A lidar has to stand on a slotted rail at the front of a robot, behind a camera that must not block its view.

Heights are from the rail's top, distances forward from the rail's middle:
- Rail: 30 mm wide, running across the robot, with M6 slot nuts 45 mm to each side of the centre line.
- Lidar: 103.3 mm across, 0.83 kg, axis 40 mm behind the rail's middle. Its base has one central 1/4-20 thread, 8 mm deep.
- Its beams leave 38 mm above its base and slope down as far as 15°.
- Camera: top edge at height 17.5, front face at 57.
- The rail's screws should be reachable with the lidar fitted.
- Outdoors, shaken by tracks. 3 a year.

I first find the height. From the lidar's axis to the camera's front is 97 mm, over which the lowest beam falls 26 mm. Directly at rail height it would pass at 12 mm and hit the camera. A 21 mm seat lifts it to 33 mm, well clear.

The seat is a round pad, 76 mm across, joined to a 6 mm thick bar that lies on the rail. It is printed in PA12 powder, since three a year won't pay for a mould and milling would waste most of a block.

The lidar's screw comes from below, with its head sunk 9 mm. A 19 mm screw then passes 12 mm of nylon and enters 7 mm of the 8 mm thread, so it can't bottom.

The bar is 110 mm long. Its screws lie 60 mm from the lidar's axis, outside the housing's 52 mm radius, so a key reaches them from above.

The model, in FreeCAD:

```python
"""Lidar seat. The origin is on the lidar's axis, level with the rail's top; X points forward, and the rail's middle lies at x = 40."""

import FreeCAD as App
import Part
from FreeCAD import Vector

DECK_L = 1050
BAR = 30
END_X = (DECK_L - BAR) / 2
EAR_T = 6
LIDAR_X = 500
LIDAR_SEAT_H = 21
LIDAR_EARS = 45
SENSOR_X = END_X + BAR

rail = SENSOR_X - LIDAR_X
width = 2 * LIDAR_EARS + 20

seat = Part.makeCylinder(76 / 2, LIDAR_SEAT_H)
ears = Part.makeBox(BAR, width, EAR_T, Vector(rail - BAR / 2, -width / 2, 0))
ears = ears.makeFillet(4, [e for e in ears.Edges if e.BoundBox.ZLength > EAR_T / 2])
seat = seat.fuse(ears).removeSplitter()

holes = [
    Part.makeCylinder(6.8 / 2, LIDAR_SEAT_H),  # for the lidar's 1/4-20 screw
    Part.makeCylinder(12 / 2, 9),
]
holes += [Part.makeCylinder(6.6 / 2, EAR_T, Vector(rail, s * LIDAR_EARS, 0)) for s in (-1, 1)]
for hole in holes:
    seat = seat.cut(hole)

result = seat.removeSplitter()
Part.show(result)
```
